- Upper skin of the boom that carries two lift rotors, batteries and tail.
- Datum: aircraft's nose tip, boom's middle and parting plane.
- Boom: stations 185 to 1,862, 117 mm wide, 153 mm deep, 98 mm of it above the plane. The tail cone meets it in an arch, station 1,842 in the middle, 1,862 at 44 mm aside.
- Motors of 68 mm rise through it at 317 and 1,613, leaning 3 degrees inboard and 3 mm off the middle.
- Controllers at 418 and 1,512 need air.
- An arming plug, 56 by 34 mm, sits at 932.
- The battery hatch is 100.6 mm wide, from 973.7 to 1,295.3.
- Wing sleeves of 42 and 16 mm cross at 950 and 1,093, cables at 1,020, all 29 mm up.
- Rotor thrust: 208 N peak. Outdoors.
- 40 a year.

Front rotor thrust bends the boom by 208 N × 633 mm = 132 N m at the main sleeve. Over 153 mm of depth that is about 860 N in the top, which a 1.5 mm sandwich of carbon fabric and foam carries easily. One moulding 1.68 m long avoids a splice between the rotors.

The openings set the rest. I cure the skin whole and trim it afterwards, so every edge is placed from the same datum. The motors get 74 mm holes, 3 mm inboard to follow their lean. The controllers get windows of 70 by 36 mm, the arming plug an oval of 63 by 41 mm.

The hatch needs 102 by 323 mm and leaves only 7.5 mm of width on each side, so bending there has to pass through the side walls and the structure inside. Corners of 24 mm radius ease the load round it. The sleeve holes have 0.6 mm of clearance.

The model, in CadQuery:

```python
"""Right boom top.

Offsets (x) run outboard from the boom's middle, stations (-y) aft from the nose tip; the parting plane lies at z = 437, not at 0."""

import math
import cadquery as cq

SEAM = 0.09  # half of the bonded seam between two half shells
DRAFT, OVERRUN = 3, 30  # of the moulds, and how far they run on past a skin's trimmed end
SKIN = 1.5
MAIN_TUBE, REAR_TUBE, CONDUIT, TUBE_Z = 950, 1093, 1020, 466  # stations and height
SOCKET_D = 42
REAR_SOCKET_D = 16
BOOM_Z = 437
BOOM_NOSE = 185
BOOM_END = 1862
SEAM_ARC = (44, 1842)
CONE_X, CONE_END = -11, 2350
# rows: station, centre, half width, bottom, widest line, top, fullness; domes: depth, fullness
BOOM = (((BOOM_NOSE, 0, 58.5, 382, BOOM_Z, 535, 4), (1755, 0, 58.5, 382, BOOM_Z, 535, 4), (1820, 0, 53, 387, BOOM_Z, 534, 3.7), (1885, 0, 46, 395, BOOM_Z, 533, 3.3),
         (2018, -7, 34, 416, 456, 529, 2.8), (2100, -10, 28, 431, 468, 526, 2.6), (2170, CONE_X, 23, 443, 477, 524, 2.5), (CONE_END, CONE_X, 9, 477, 497, 516, 2.2)), (60, 2.0), (16, 2.0))
ROTORS = (317, 1613)
MOTOR_D = 68
COLLAR_X = -3
VENT = (78, 44)
VENT_AT = 101
BOOM_HATCH = (102, 973, 1296)
HATCH_RADIUS = 24
ARMING = 932
ARMING_PLUG = (56, 34)


def blend(rows, at):
    """The row at a place, on curves that pass through the given rows and never overshoot them."""
    rates = [[(v - u) / (b[0] - a[0]) for u, v in zip(a, b)] for a, b in zip(rows, rows[1:])]
    slopes = [rates[0], *([2 * p * q / (p + q) if p * q > 0 else 0 for p, q in zip(a, b)] for a, b in zip(rates, rates[1:])), rates[-1]]
    k = min(max(sum(r[0] <= at for r in rows) - 1, 0), len(rows) - 2)
    h = rows[k + 1][0] - rows[k][0]
    t = (at - rows[k][0]) / h
    return [(1 + 2 * t) * (1 - t) ** 2 * a + t * (1 - t) ** 2 * h * p + t * t * (3 - 2 * t) * b + t * t * (t - 1) * h * q for a, b, p, q in zip(rows[k], rows[k + 1], slopes[k], slopes[k + 1])]


def hull_row(hull, station):
    """Centre, half width, widest line, top and fullness at a station, with the domed ends."""
    rows, nose, tail = hull
    _, x, half, _, mid, top, full = blend(rows, station)
    for dome, depth in ((nose, station - rows[0][0]), (tail, rows[-1][0] - station)):
        if depth < dome[0]:
            f = (1 - (1 - depth / dome[0]) ** dome[1]) ** (1 / dome[1])
            half, top = half * f, mid + (top - mid) * f
    return x, half, mid, top, full


def hull_point(hull, station, angle):
    """A point of the upper skin: the angle runs from the right rim (0) to the left one (180)."""
    x, half, mid, top, full = hull_row(hull, station)
    c, s = math.cos(math.radians(angle)), math.sin(math.radians(angle))
    r, high = (abs(c) ** full + abs(s) ** full) ** (-1 / full), top - mid
    return cq.Vector(x + (half - math.tan(math.radians(DRAFT)) * high * r * s) * r * c, -station, mid + high * r * s)


def inset_point(hull, station, angle, inset):
    """The point of the skin there, set in by a wall."""
    along = hull_point(hull, station + 0.001, angle) - hull_point(hull, station - 0.001, angle)
    across = hull_point(hull, station, angle + 0.01) - hull_point(hull, station, angle - 0.01)
    out = across.normalized().cross(along.normalized()).normalized()
    return hull_point(hull, station, angle) - out * inset


def hull_arc(hull, station, inset, flat):
    """Points across the upper half of the hull, a wall inside the skin; flat keeps them in one plane."""
    places = [inset_point(hull, station, 180 * k / 20, inset) for k in range(21)]
    y, mid = sum(p.y for p in places) / len(places), hull_row(hull, station)[2]
    return [cq.Vector(p.x, y if flat else p.y, mid if k in (0, 20) else p.z) for k, p in enumerate(places)]


def hull_wire(hull, station, inset, skirt, flat):
    """The outline of the upper half at a station, with a skirt past the widest line."""
    arc = hull_arc(hull, station, inset, flat)
    flare, drop = cq.Vector(skirt * math.tan(math.radians(DRAFT)), 0, 0), cq.Vector(0, 0, skirt)
    corners = [arc[-1], arc[-1] - flare - drop, arc[0] + flare - drop, arc[0]]
    return cq.Wire.assembleEdges([
        cq.Edge.makeSpline(arc, parameters=list(range(len(arc)))),
        *(cq.Edge.makeLine(a, b) for a, b in zip(corners, corners[1:])),
    ])


def hull_body(hull, start, end, inset, skirt):
    """The hull between two stations, lofted through sections that lie closer at the domed ends."""
    rows = hull[0]
    tips = (rows[0][0], rows[-1][0])
    start, end = max(start, tips[0] + 0.04), min(end, tips[1] - 0.04)
    fine = [start + (end - start) * (1 - math.cos(math.pi * k / 600)) / 2 for k in range(601)]
    halves = [hull_row(hull, s)[1] for s in fine]
    middle = hull_row(hull, (start + end) / 2)[1]
    run = [0]
    for k in range(600):
        step = min(30, *(middle / 8 + abs(fine[k] - tip) / 8 for tip in tips))
        run.append(run[-1] + math.hypot(fine[k + 1] - fine[k], halves[k + 1] - halves[k]) / step)
    count = max(round(run[-1]), 6)
    stations = [start, *(fine[sum(r <= run[-1] * k / count for r in run)] for k in range(1, count)), end]
    return cq.Solid.makeLoft([hull_wire(hull, s, inset, skirt, s in (start, end)) for s in stations])


def hull_skin(hull, start, end, wall):
    """A moulded half shell between two stations, trimmed just short of the parting."""
    parting = hull_row(hull, (start + end) / 2)[2] + SEAM
    outer = hull_body(hull, start - OVERRUN, end + OVERRUN, 0, 1)
    inner = hull_body(hull, start - OVERRUN - 8, end + OVERRUN + 8, wall, 6)
    trim = cq.Workplane("XY", origin=(0, -end, parting)).box(600, end - start, 300, centered=(True, False, False))
    return cq.Workplane(obj=outer).cut(cq.Workplane(obj=inner)).intersect(trim)


VENTS = (ROTORS[0] + VENT_AT, ROTORS[1] - VENT_AT)
BOOM_HOLES = ((MAIN_TUBE, SOCKET_D + 0.6), (REAR_TUBE, REAR_SOCKET_D + 0.6), (CONDUIT, 22))


def boom_top_cuts():
    """The windows in the right boom's upper skin."""
    plane = cq.Workplane("XY", origin=(0, 0, BOOM_Z))
    height = 600 - BOOM_Z
    width, front, rear = BOOM_HATCH
    collars = plane.pushPoints([(COLLAR_X, -station) for station in ROTORS]).circle(MOTOR_D / 2 + 3).extrude(height)
    vents = (
        plane.pushPoints([(0, -station) for station in VENTS])
        .rect(VENT[0] - 8, VENT[1] - 8)
        .extrude(height)
        .edges("|Z")
        .fillet(5)
    )
    arming = plane.center(0, -ARMING).slot2D(ARMING_PLUG[0] + 7, ARMING_PLUG[1] + 7).extrude(height)
    hatch = (
        plane.center(0, -(front + rear) / 2)
        .rect(width, rear - front)
        .extrude(height)
        .edges("|Z")
        .fillet(HATCH_RADIUS)
    )
    return collars, vents, arming, hatch


def seam_cut():
    """What lies aft of the arched seam between boom and tail cone."""
    half, crown = SEAM_ARC
    return (
        cq.Workplane("XY", origin=(0, 0, BOOM_Z))
        .moveTo(half, -BOOM_END)
        .threePointArc((0, -crown), (-half, -BOOM_END))
        .lineTo(-half, -BOOM_END - 40)
        .lineTo(half, -BOOM_END - 40)
        .close()
        .extrude(600 - BOOM_Z)
    )


def make_right_boom_top():
    skin = hull_skin(BOOM, BOOM_NOSE, BOOM_END, SKIN)
    for tool in (*boom_top_cuts(), seam_cut()):
        skin = skin.cut(tool)
    for station, d in BOOM_HOLES:
        skin = skin.cut(cq.Workplane("YZ", origin=(0, -station, TUBE_Z)).circle(d / 2).extrude(70, both=True))
    return skin


result = make_right_boom_top()
```
